A track's front wheel sits on an axle that slides up and down in a hollow post and is then clamped. This piece fills the post where the clamp squeezes it.

- Post bore: 21 mm across, 46 mm fore and aft. Heights are from the axle's normal position, depths from the outer wall's inner face; the post's top is at +34.
- The axle's 15.8 mm shank crosses the post, and moves from +6 to −28.
- Clamping: a collar outside the outer wall, and a 24 mm washer and M12 nut on this piece, with 12.5 kN. The washer and nut go in through a 26 mm slot in the post's inner wall.
- The shank's shoulder ends 18.5 mm inside the outer wall, and the nut must clamp before reaching it. The thread ends at 27.5 mm; washer and nut take 8.5.
- An M8 screw comes down the post's axis, 10.5 mm from the outer wall, into the shank.
- The post's cap has two 4.5 mm holes, 11 mm before and behind that screw, to hold this piece.
- Two a year.

Squeezing the empty post with 12.5 kN would fold its walls, so a solid block carries the clamp straight to the outer wall. It is milled from 6061-T6.

The block is 19 mm thick. That is 0.5 mm more than the shank, so the nut clamps the block and not the shoulder, and the nut still ends flush with the thread.

A slot 16 mm wide guides the shank over its 34 mm of travel. The 24 mm washer bears on the two cheeks over about 99 mm², or 126 MPa, which 6061-T6 bears. Each cheek is 7 mm wide, 3 mm more than the washer covers.

The block is 30 mm wide and 76 mm high. Its top is flush with the post, with 20 mm of metal above the slot for two M4 threads, 9 mm deep. It hangs from the cap by these and drops in from above. A 9 mm hole lets the M8 screw through.

The model, in CadQuery:

```python
"""Post insert."""

import cadquery as cq

LEFT, RIGHT = -1, 1
SIDES = (LEFT, RIGHT)
PITCHES = {2: 0.4, 3: 0.5, 4: 0.7, 5: 0.8, 6: 1.0, 8: 1.25, 12: 1.75}  # ISO 261 coarse
CLEAR = {2: 2.4, 3: 3.4, 4: 4.5, 5: 5.5, 6: 6.6, 8: 9.0}  # ISO 273 medium
IDLER_AT = (685, 286)
TENSION_UP, TENSION_DOWN = 6, 28  # let right down, the idler gives the belt slack to pass the rollers' lips
TENSION_TRAVEL, TENSION_MIDDLE = TENSION_UP + TENSION_DOWN, (TENSION_UP - TENSION_DOWN) / 2
CAP_BOLT, CAP_THREAD = 11, 9
TUBE_W = 25
TUBE_WALL = 2
INSERT_T, INSERT_W, INSERT_H = 19, 30, 76  # lies against the post's outer wall
INSERT_AXIS = TUBE_W / 2 - TUBE_WALL
FRONT_POST_TOP = 320


def tap_drill(d):
    return round(d - PITCHES[d] + 0.01, 1)


def blind_thread(d, depth):
    """A tapped hole down from the origin along -Y, drilled three pitches deeper."""
    core, floor = tap_drill(d) / 2, depth + 3 * PITCHES[d]
    return (
        cq.Workplane("XY")
        .polyline([(0, 0), (d / 2, 0), (d / 2, -depth), (core, -depth), (core, -floor), (0, -floor - 0.6 * core)])
        .close()
        .revolve(360, (0, 0, 0), (0, 1, 0))
    )


CAP_HOLES = [(0, way * CAP_BOLT) for way in SIDES]
IDLER_SLOTS = {RIGHT: 16, LEFT: 26}  # for the axle's shank, in the post's outer wall and in this piece; and for its washer and nut, in the post's inner wall only


def insert_blank():
    top = FRONT_POST_TOP - IDLER_AT[1]
    return (
        cq.Workplane("XY")
        .center(0, top - INSERT_H / 2)
        .rect(INSERT_W, INSERT_H)
        .extrude(INSERT_T)
        .edges("|Z")
        .fillet(1)
    )


def make_post_insert():
    """Hangs from the cap inside the front post, where the idler axle is clamped, and guides its shank.

    Drawn lying down: Y is the height from the axle's normal position, Z the depth from the outer wall's inner face.
    """
    top = FRONT_POST_TOP - IDLER_AT[1]
    slot = (
        cq.Workplane("XY")
        .center(0, TENSION_MIDDLE)
        .slot2D(TENSION_TRAVEL + IDLER_SLOTS[RIGHT], IDLER_SLOTS[RIGHT], 90)
        .extrude(INSERT_T)
    )
    piece = insert_blank().cut(slot)
    for _, y in CAP_HOLES:
        piece = piece.cut(blind_thread(4, CAP_THREAD).translate((y, top, INSERT_AXIS)))
    shank = (
        cq.Workplane("XZ", origin=(0, 0, INSERT_AXIS))
        .circle(CLEAR[8] / 2)
        .extrude(INSERT_H, both=True)
    )
    return piece.cut(shank)


result = make_post_insert()
```
